- Closes one end of a resistor bank and carries it; four banks stand on each other, 228 mm apart.
- Datum: the bank's middle rod, on this plate's inner face; y along the bank's depth, z up, mm.
- Five rods at (0, 0) and (±126, ±84) pass in ceramic bushes: neck 20, discs 30 across on both faces. Their nuts end 33.5 outside the inner face.
- Bolts M8 to the banks above and below at y = ±65, and to insulating posts, 36 across, at y = ±100 under the stack and at y = -65 and 100 on top of it; all 20 outside the inner face. Nut flanges are 17.9 across.
- The lowest pair carries four banks of 30 kg: about 590 N each.
- Warm, damp outdoor air. 1,600 a year.

The plate must hold five rods and also offer level faces to bolt to above and below. A channel does both: a web 228 mm high and 300 mm long, with two flanges turned outwards. Stacked, the channels form a column at each end of the resistor, and no separate frame is needed to carry the banks.

It is S235, 3 mm, laser cut, folded and then galvanised. The stress is highest where the lower flange bends over two posts, 18.5 mm from the web: 590 x 18.5 / (2 x 36 x 3² / 6) = 101 MPa at most, well inside S235.

The flanges are 30 mm deep, which leaves 10 mm beyond the bolts' centres, just enough for the nuts' flanges. Bush holes are 20.5 mm for the 20 mm necks. The flange holes are 9 mm and alike at top and bottom, so one plate serves every bank and either end.

CAD program (build123d, mm):

```python
"""End plate. Channel, its inner face on x = 0 and its flanges outwards."""

import math
from build123d import *

PLATE_T = 3
CLEAR = {4: 4.5, 6: 6.6, 8: 9, 10: 11, 12: 14, 16: 17.5}  # clearance holes
BANK_H = 228
BANK_D = 300
LEG_W = 10
SLOT_W = 4
LEG_PITCH = LEG_W + SLOT_W
REAR_SLOT = 18  # the outer rods lie in line with the first slot of the resistor's grids and with this one, counted from 0
ROD_Y = LEG_PITCH * REAR_SLOT / 2
ROD_Z = 84
RODS = [(-ROD_Y, ROD_Z), (-ROD_Y, -ROD_Z), (ROD_Y, ROD_Z), (ROD_Y, -ROD_Z), (0, 0)]
END_X, END_FLANGE = 260, 30  # the end plate's inner face; its flanges end under the tips of the dome nuts
BUSH_SEAT = 20.5
POST_X, POST_Y, TIE_Y = 280, 100, 65  # holes in the flanges, for posts and for bolts between banks
Z = Vector(0, 0, 1)


def folded(points, t, mid_radius=None):
    """The section of a sheet t thick along a mid-line; bends have an inside radius of t."""
    corners, radius = [Vector(p) for p in points], mid_radius or 1.5 * t
    ways = [(b - a).normalized() for a, b in zip(corners, corners[1:])]
    with BuildSketch() as section:
        with BuildLine():
            for off in (t / 2, -t / 2):
                last = corners[0] + Z.cross(ways[0]) * off
                for corner, a, b in zip(corners[1:], ways, ways[1:]):
                    setback = radius * math.tan(math.radians(a.get_angle(b)) / 2)
                    start, end = corner - a * setback + Z.cross(a) * off, corner + b * setback + Z.cross(b) * off
                    Line(last, start)
                    TangentArc(start, end, tangent=a)
                    last = end
                Line(last, corners[-1] + Z.cross(ways[-1]) * off)
            for k in (0, -1):
                Line(corners[k] + Z.cross(ways[k]) * t / 2, corners[k] - Z.cross(ways[k]) * t / 2)
        make_face()
    face = section.face()
    return face if face.normal_at().Z > 0 else -face


m, z = PLATE_T / 2, (BANK_H - PLATE_T) / 2
with BuildPart() as plate:
    extrude(Plane.XZ * folded([(END_FLANGE, z), (m, z), (m, -z), (END_FLANGE, -z)], PLATE_T), amount=BANK_D / 2, both=True)
    with BuildSketch(Plane.YZ):
        with Locations(*RODS):
            Circle(BUSH_SEAT / 2)
    extrude(amount=PLATE_T, mode=Mode.SUBTRACT)
    with Locations(*[(POST_X - END_X, s * y) for s in (-1, 1) for y in (POST_Y, TIE_Y)]):
        Hole(CLEAR[8] / 2)

result = plate.part
```
